Operators set the feed rate of a vibratory feeder by turning this part, often in oily gloves, and will twist it against its stops with 0.59 N m. Heights are from the metal panel, on the shaft's axis.

- Label: top at 0.5 mm; scale ticks start at radius 11 mm.
- Potentiometer: fixing nut and washer 11.6 mm across, up to 2.5 mm; bush 7 mm across, up to 3.5 mm.
- Brass collet on the 6 mm shaft: its cone narrows from 8 mm at height 4 to 7 mm at height 7; then 7 mm across up to 13.3; then an M3 stem up to 19.3.
- The collet is pulled upward into this part with about 420 N by an M3 nut, 5.5 mm across flats and 2.4 high, on a washer 7 x 0.5 mm. A socket must reach the nut.

Room temperature is 0 to 40 °C. Yearly need: 3,000.

A twist of 0.59 N m and a standing pull of 420 N call for a stiff plastic, so the knob is injection moulded in PA6-GF30. It is cored from both ends, with no side slides.

From below, a recess 12.4 mm wide clears the potentiometer's nut. Above it a cone matches the collet, then a bore with about 0.1 mm clearance a side. A 2 mm web with a 3.4 mm hole carries the M3 nut; under the washer it sees 420 / (π × 7 × 2) = 9.5 MPa in shear. The top is open, 9.7 mm wide, for the socket, and the stem ends 1 mm below the rim.

The grip tapers from 14.8 to 13.4 mm and has twelve shallow flutes. The 20.2 mm skirt stops 0.9 mm short of the ticks, and the pointer reaches 12 mm radius, 1 mm into them. The underside runs 0.5 mm above the label.

The model, in FreeCAD:

```python
"""Knob; z = 0 is its underside, 1 mm above the metal panel."""

import math
import FreeCAD as App
import Part
from FreeCAD import Vector

OUTER_DRAFT = 1
KNOB_H = 19.3
SKIRT_D = 20.2
SKIRT_H = 3.3
GRIP_D = 14.8
GRIP_TOP_D = 13.4
MOUTH_D, POINTER_R, POINTER_W, FLUTES, FLUTE_D, FLUTE_DEPTH, KNOB_R = 9.7, 12, 3.5, 12, 5, 0.2, 0.5
SKIRT_ROOM, NUT_ROOM = (17.4, 1.6), (12.4, 2.5)  # diameter, height
WEB_Z, WEB_T, WEB_HOLE_D = 13.2, 2, 3.4
COLLET_Z = 3
COLLET_D = 7
CONE_D = 8
CONE_L = 3

ORIGIN, Z_AXIS = Vector(0, 0, 0), Vector(0, 0, 1)


def turned(*corners):
    """Solid of revolution from (radius, z) corners; a third number rounds the corner."""
    points = [Vector(corner[0], 0, corner[1]) for corner in corners]
    starts, ends, arcs = [], [], []
    for i, (corner, point) in enumerate(zip(corners, points)):
        if len(corner) == 2:
            starts.append(point)
            ends.append(point)
            arcs.append(None)
            continue
        r = corner[2]
        back = (points[i - 1] - point).normalize()
        ahead = (points[(i + 1) % len(points)] - point).normalize()
        half = back.getAngle(ahead) / 2
        middle = point + (back + ahead).normalize() * (r / math.sin(half) - r)
        starts.append(point + back * (r / math.tan(half)))
        ends.append(point + ahead * (r / math.tan(half)))
        arcs.append(Part.Arc(starts[-1], middle, ends[-1]).toShape())
    edges = []
    for i, arc in enumerate(arcs):
        edges.append(Part.makeLine(ends[i - 1], starts[i]))
        if arc:
            edges.append(arc)
    return Part.Face(Part.Wire(edges)).revolve(ORIGIN, Z_AXIS, 360)


def knob_outside():
    lean = math.tan(math.radians(OUTER_DRAFT))
    circles = []
    for grip_d, z in ((GRIP_D, SKIRT_H), (GRIP_TOP_D, KNOB_H)):
        centre = Vector(grip_d / 2 + FLUTE_D / 2 - FLUTE_DEPTH, 0, z)
        circles.append(Part.Wire(Part.makeCircle(FLUTE_D / 2, centre)))
    flute = Part.makeLoft(circles, True)

    body = turned((0, 0), (SKIRT_D / 2, 0), (SKIRT_D / 2 - SKIRT_H * lean, SKIRT_H, KNOB_R), (GRIP_D / 2, SKIRT_H, KNOB_R),
                  (GRIP_TOP_D / 2, KNOB_H), (MOUTH_D / 2, KNOB_H), (MOUTH_D / 2 - 0.1, WEB_Z + WEB_T, KNOB_R), (0, WEB_Z + WEB_T))
    body = body.rotated(ORIGIN, Z_AXIS, 180 / FLUTES)  # puts the seam in a flute
    pointer = Part.makeWedge(-POINTER_W / 2, SKIRT_D / 2 - 0.5, 0, 0, -0.3,
                             POINTER_W / 2, POINTER_R, SKIRT_H - 0.5, 0.8, 0.3)
    body = body.fuse(pointer.rotated(ORIGIN, Z_AXIS, -90)).removeSplitter()
    for i in range(FLUTES):
        body = body.cut(flute.rotated(ORIGIN, Z_AXIS, (i + 0.5) * 360 / FLUTES))
    return body.removeSplitter()


(skirt_d, skirt_h), (nut_d, nut_h) = SKIRT_ROOM, NUT_ROOM
# room for the potentiometer's nut, the collet's cone and its stem
room = turned((0, 0), (skirt_d / 2, 0), (skirt_d / 2 - 0.1, skirt_h, KNOB_R), (nut_d / 2, skirt_h), (nut_d / 2 - 0.1, nut_h, KNOB_R),
              (CONE_D / 2 + 0.1, nut_h), (CONE_D / 2, COLLET_Z), ((CONE_D + 3 * COLLET_D) / 8, COLLET_Z + 0.75 * CONE_L),
              (COLLET_D / 2 + 0.1, WEB_Z, KNOB_R), (WEB_HOLE_D / 2 + 0.05, WEB_Z), (WEB_HOLE_D / 2, WEB_Z + WEB_T), (0, WEB_Z + WEB_T))
knob = knob_outside().cut(room).removeSplitter()

result = knob
Part.show(result)
```
